At each side of a truck radiator's core, the outermost fin needs a flat wall to lie against, 40 mm deep and running the full 855 mm between the core's end faces. Both headers offer a slot of 34.1 x 2.1 mm to hold this wall; its inner long edge is level with the fin's crests, and the header metal lies 5.1 to 7.6 mm beyond the core's end face. Outward from the crests there are 14 mm of room, and 46 mm in depth, but screw tips at mid-depth come within 6.5 mm of the crests, and bracket bolts and rivets cross this room within 58 mm of each end face. When hot coolant arrives, the tubes can grow 1.8 mm more than the wall does. The yearly need is 40,000.

The wall must be stiff across the fins yet soft along the tubes. It is a U of 2 mm clad 3003 aluminium, blanked and then folded, and brazed to the fin and headers in the same heat as the core.

The web is 45 wide over the legs, but only 37 lie flat between the bends: along the legs, the outer 1.5 mm of the fin's depth at front and rear face a gap that opens to 0.3 mm. The web narrows to 34 over the last 60 mm, where 3 mm of the fin's depth at front and rear go unbacked. Both miss the 40 mm of flat wall that the fin needs. The bends must be folded to an inside radius of 0.5, which soft 3003 takes and which leaves 45 - 2 x 2.5 = 40 flat, and the web must stay 40 wide up to the core's end faces and narrow to 34 only there. Its ends form tongues that reach 8.5 mm beyond the core faces and stand 0.9 proud of the header. The legs make the U 10 mm high and keep the web flat. They stop 60 mm short of each end, clear of the bolts and rivets.

Left whole, the sheet would hold back the growing tubes and load their end joints. Two cuts, 2 wide, therefore enter from opposite legs, 103 and 121 mm from the core's end face at the inlet, and slant across the web at 20 degrees. Between them remains a strip about 4 mm wide, which bends and lets the sheet lengthen.

The model, in CadQuery:

```python
"""Side sheet. A U along x that closes the outermost fins. The core's end face at the inlet is at x = 0, the fin's crests at z = 0. The thin link between its two cuts yields as the core grows."""

import math
import cadquery as cq

CORE_H = 855
SIDE_W, SIDE_T, SIDE_LEG, SIDE_SHORT = 45, 2, 10, 60  # the legs end short, clear of rivets and bracket bolts
TONGUE_W, TONGUE_END = 34, 8.5  # brazed in a slot of the header, like a tube
RELIEF_AT, RELIEF_W, RELIEF_SLANT, RELIEF_GAP = 112, 2, 20, 6  # two expansion cuts near the inlet end
UP = (True, True, False)


def tan(degrees):
    return math.tan(math.radians(degrees))


def relief(way, reach):
    """The outline of an expansion cut: square through one leg from y = way * reach, then slanted across the web."""
    y = TONGUE_W / 2
    line = [(RELIEF_GAP / 2 + min(v, y) * tan(RELIEF_SLANT), v) for v in (reach, y, -y)]
    sides = [(u + RELIEF_W / 2, v) for u, v in line] + [(u - RELIEF_W / 2, v) for u, v in line[::-1]]
    return [(RELIEF_AT + way * u, way * v) for u, v in sides]


tongue = cq.Workplane(origin=(CORE_H / 2, 0, 0)).box(CORE_H + 2 * TONGUE_END, TONGUE_W, SIDE_T, centered=UP)

channel_length = CORE_H - 2 * SIDE_SHORT
inside = (
    cq.Workplane(origin=(CORE_H / 2, 0, SIDE_T))
    .box(channel_length, SIDE_W - 2 * SIDE_T, 2 * SIDE_LEG, centered=UP)
    .edges("|X")
    .fillet(SIDE_T)
)
channel = (
    cq.Workplane(origin=(CORE_H / 2, 0, 0))
    .box(channel_length, SIDE_W, SIDE_LEG, centered=UP)
    .faces("<Z")
    .edges("|X")
    .fillet(2 * SIDE_T)
    .cut(inside)
)

sheet = tongue.union(channel)
for way in (-1, 1):
    sheet = sheet.cut(cq.Workplane().polyline(relief(way, SIDE_W)).close().extrude(SIDE_LEG, both=True))

result = sheet
```
